Two of these a year hold a text display between the decks of a bar robot. y runs rearwards from the axle, z up from the bar.

The display board is 98 × 60 × 1.6 mm and weighs 73 g. Its face's middle is at y −38.8, z 82, and it leans back 36° from upright. A 40 mm high bezel sits centrally on the face. Electronics fill the back from 10 mm above the board's middle. The display slides in from above, along its own slope, after the decks are joined. It must not rattle.

The lower deck's top is at z 46.75, with a slot at y −43.15 to −34.85. The upper deck's underside is at z 84.25, with a slot at y −15.15 to −7.85. In front of y −19 the upper deck has an open bay for the display, 98.3 mm wide, whose sides stop the display sideways. Both decks are 3 mm thick and both slots 3.3 mm wide. Behind, an electronics plate starts at y −31, z 50.75 to 53.75, and a block on it at y −19.5 reaches z 62.75.

All the interfaces lie in one plane, so each bracket is a single profile, laser-cut from 3 mm acrylic. A tab in each deck holds it upright without screws.

The board's back leans on a slope at 36°, which ends level with the upper deck's underside, 16 mm in front of that deck's edge and below the electronics on the back. Its lower edge stands in a hook that rises 9.5 mm up the face. The bezel starts at 10 mm, so the hook just clears it. The hook is 5 mm thick in front and below.

Behind the board's lower edge a recess leaves 1.35 mm. A 2 mm sponge strip there is squeezed by 0.65 mm, presses the board into the hook and stops the rattle. The hook's mouth is bevelled to lead the board in.

The rear edge stands at y −32, 1 mm from the electronics plate, then slopes back above the block to a 5 mm arm under the upper deck. An 8 mm eye lightens the foot, and the tabs' tips are chamfered.

CAD program (CadQuery, mm):

```python
"""Display bracket. Drawn in the robot's y and z. The display leans on its slope, and a sponge pad presses the board's lower edge into the hook."""

import math
import cadquery as cq

T = 3
LEAD_IN = 0.6  # at the tabs' tips and the hook's mouth
PCB = 1.6
WHEEL_D = 65
AXLE_Z = WHEEL_D / 2
BOX_W = 22.5
DECK_Z = AXLE_Z + BOX_W / 2
DECK_TOP = DECK_Z + T
UPPER_Z = DECK_Z + 40.5
UPPER_TOP = UPPER_Z + T
UPPER_FRONT = -19
LCD_H = 60
LCD_Y, LCD_Z, LCD_TILT = -38.8, 82, 36
HOOK_L = 9.5
HOOK_T = 5
BRACKET_EYE = (-26, -12)
PAD_L, PAD_T, PAD_SQUEEZE = 8, 2, 0.65  # sponge behind the board
FOOT_TAB, HEAD_TAB = (-43, -35), (-15, -8)  # the bracket's tabs along y
TRAY_FRONT = -31
LCD_PLANE = cq.Plane(
    origin=(0, LCD_Y, LCD_Z),
    xDir=(1, 0, 0),
    normal=(0, -math.cos(math.radians(LCD_TILT)), math.sin(math.radians(LCD_TILT))),
)


def on_display(up, out):
    """y and z of the place that lies so far up the display's board and so far out of its face."""
    p = LCD_PLANE.toWorldCoords((0, up, out))
    return p.y, p.z


edge, slope = -LCD_H / 2, math.tan(math.radians(LCD_TILT))
heel, seat = on_display(edge - HOOK_T, HOOK_T), on_display(edge, -PCB)
toe = (heel[0] + (heel[1] - DECK_TOP) / slope, DECK_TOP)
crest = (seat[0] + (UPPER_Z - seat[1]) * slope, UPPER_Z)
back, tail = TRAY_FRONT - 1, HEAD_TAB[1] + 3
recess = -PCB - PAD_T + PAD_SQUEEZE
knee, elbow = (back, 62), (UPPER_FRONT, UPPER_Z - 5)
lip = on_display(edge + HOOK_L, HOOK_T)

side = [
    heel, toe, (FOOT_TAB[0], DECK_TOP), (FOOT_TAB[0], DECK_Z), (FOOT_TAB[1], DECK_Z), (FOOT_TAB[1], DECK_TOP), (back, DECK_TOP),
    knee, elbow, (tail, elbow[1]), (tail, UPPER_Z), (HEAD_TAB[1], UPPER_Z), (HEAD_TAB[1], UPPER_TOP), (HEAD_TAB[0], UPPER_TOP), (HEAD_TAB[0], UPPER_Z),
    crest, on_display(edge + 2 * HOOK_L, -PCB), on_display(edge + HOOK_L + 3, recess), on_display(edge, recess),
    on_display(edge, 0), on_display(edge + PAD_L, 0), on_display(edge + HOOK_L, LEAD_IN), lip,
]


def is_rounded(e):
    """Whether the upright edge stands on one of the rounded corners."""
    c = e.Center()
    return any(math.dist((c.x, c.y), p) < 0.01 for p in (heel, knee, elbow, lip))


bracket = (
    cq.Workplane("XY")
    .polyline(side)
    .close()
    .moveTo(*on_display(*BRACKET_EYE))  # eye that lightens the foot
    .circle(4)
    .extrude(T)
    .edges("|Z")
    .filter(is_rounded)
    .fillet(2)
    .edges("|Z")
    .edges("<Y or >Y")
    .chamfer(LEAD_IN)
)

result = bracket
```
